- Closes the open side of a control box that has mains inside; taken off only for service.
- Datum: the opening's plane, with distances from the box's front and from its bottom.
- Box: 145 deep and 302 high outside, walls of 1.5 mm steel, powder coated, earthed by a stud in the bottom wall.
- Its 3.4 mm screw holes lie 11 inside the plane: in the rear wall 54 and 254 high, in the bottom wall 25 and 115 from the front.
- Under the top wall, two connector nuts come within 4 of the plane. Other units stay at least 22 inside it.
- Two relays that give off a few watts sit opposite, 119 from the front, 42 and 106 high.
- The front wall is the user's panel and should stay free of screws.
- No finger may reach live parts. Bumped in transport.
- Yearly need: 300.

A lid that lies inside the walls has no edge to catch when the box is bumped. This one is a flat 1.5 mm DC01 sheet, flush with the opening, with 0.8 mm of gap at front and top. It is laser-cut, folded and coated to match.

That gap is the lid's whole play each way. Four coats of about 0.07 mm lie across it, 0.28 mm in all, and the folds of lid and box may each add 0.2 mm. Together they take up to 0.68 mm, so a gap of 0.2 mm would keep the lid out.

Only the rear and bottom edges have lips. A lip at the top would strike the connector nuts, and one at the front would bring screws onto the user's panel. The lips reach 18 inside the plane, 4 short of the nearest units. They carry M3 clinch nuts at 11, because 1.5 mm sheet is too thin for a thread that is used at each service.

The front edge has no lip of its own and needs a ledge behind it. Without one, even with the rear lip held rigid, a bump of 200 N at its middle pushes it in by about 10 mm and stresses the sheet to about 270 MPa, while DC01 yields at about 200. The box's designer is therefore asked for a steel angle of 10 x 10 x 1.5 mm, welded inside the front wall from 10 to 290 high, with its face 2 inside the plane. The edge then gives only 0.5 mm before it rests on the angle, and the lid's bottom lip passes below it.

Six slots, 56 x 4 mm, lie between 57 and 101 high, opposite the relays, and let their heat out. At 4 mm they are too narrow for a finger.

Plain screws would give the lid no sure earth: coats part it from the box and lie under the screw heads, and a mains lead that comes loose could make it live. So the bottom screw at 115 from the front has an M3 toothed washer under its head. The box's designer is asked to leave the outside of the wall bare there, 10 mm across. The clinch nuts go in before the lid is coated, with their threads plugged, so that this screw joins bare metal to bare metal.

CAD program (build123d, mm):

```python
"""Box lid, drawn where it sits in the machine: the opening's plane is x = -348 with the box's inside toward +x, the box's front is y = 325 and its bottom z = 266."""

from build123d import *

SHEET, BEND_R = 1.5, 1.5
KNEE = SHEET + BEND_R
LID_GAP = 0.8                                       # at front and top: room for four coats and the folds' error
CLINCH = {3: (4.2, 6.3, 1.5), 4: (5.4, 7.9, 2.0)}   # shank, body, height
UP = (0, 0, 1)
DOWN = (0, 0, -1)
RIGHT = (1, 0, 0)
FRONT = (0, -1, 0)
BACK = (0, 1, 0)


def grid(xs, ys, zs):
    return [(x, y, z) for x in xs for y in ys for z in zs]


def row(count, pitch, middle=0):
    return [middle + (k - (count - 1) / 2) * pitch for k in range(count)]


def level(points, x=None, y=None, z=None):
    """The same pattern on another face."""
    return [tuple(old if new is None else new for old, new in zip(p, (x, y, z))) for p in points]


COVER_X = 250
BEAM_FRONT = 325
BOX_X, BOX_Y, BOX_Z = (-348, -COVER_X), (BEAM_FRONT, 470), (266, 568)
LID_LIP = 18
LID_SCREWS = grid([BOX_X[0] + 11], [BOX_Y[1]], (320, 520)), grid([BOX_X[0] + 11], (350, 440), [BOX_Z[0]])


def facing(way, points, frame=Location()):
    """Places at the points, with z along the way."""
    return [frame * Plane(origin=p, z_dir=way).location for p in points]


def slab(xs, ys, zs, mode=Mode.ADD):
    with Locations((sum(xs) / 2, sum(ys) / 2, sum(zs) / 2)):
        Box(*(abs(a - b) for a, b in (xs, ys, zs)), mode=mode)


def drill(way, points, d, depth):
    """Holes into the face that looks along the way."""
    with Locations(*facing(way, points)):
        Cylinder(d / 2, depth, align=(Align.CENTER, Align.CENTER, Align.MAX), mode=Mode.SUBTRACT)


def window(u, v, width, height, radius, plane=Plane.XY):
    with BuildSketch(plane) as sketch:
        with Locations((u, v)):
            RectangleRounded(width, height, radius) if 2 * radius < min(width, height) else SlotOverall(max(width, height), 2 * radius, rotation=90 * (height > width))
    return sketch.sketch


def prism(sketch, way, length, mode=Mode.ADD):
    extrude(sketch, amount=length, dir=way, mode=mode)


def fold(start, end, one, other, t=SHEET, r=BEND_R):
    """A right-angle bend along the outer corner from start to end; its two walls run along one and other."""
    start, run, one, other = Vector(start), Vector(end) - Vector(start), Vector(one), Vector(other)
    with BuildSketch(Plane(start, x_dir=one, z_dir=one.cross(other))) as arc:
        with Locations((r + t, r + t)):
            Circle(r + t)
            Circle(r, mode=Mode.SUBTRACT)
        Rectangle(r + t, r + t, align=Align.MIN, mode=Mode.INTERSECT)
    prism(arc.sketch, run.normalized(), run.length)


x, (y0, y1), (z0, z1) = BOX_X[0], (BOX_Y[0] + SHEET + LID_GAP, BOX_Y[1] - SHEET), (BOX_Z[0] + SHEET, BOX_Z[1] - SHEET - LID_GAP)
with BuildPart() as lid:
    slab((x, x + SHEET), (y0, y1 - KNEE), (z0 + KNEE, z1))
    fold((x, y1, z0 + KNEE), (x, y1, z1), RIGHT, FRONT)
    slab((x + KNEE, x + LID_LIP), (y1 - SHEET, y1), (z0 + KNEE, z1))
    fold((x, y0, z0), (x, y1 - KNEE, z0), RIGHT, UP)
    slab((x + KNEE, x + LID_LIP), (y0, y1 - KNEE), (z0, z0 + SHEET))
    drill(BACK, level(LID_SCREWS[0], y=y1), CLINCH[3][0], SHEET)
    drill(DOWN, level(LID_SCREWS[1], z=z0), CLINCH[3][0], SHEET)        # nuts go in before the coat, threads plugged: the rear one earths the lid
    for z in row(6, 8, 345):        # vents beside the solid-state relays
        prism(window(420, z, 56, 4, 2, Plane.YZ.offset(x)), RIGHT, SHEET, Mode.SUBTRACT)

result = lid.part
```
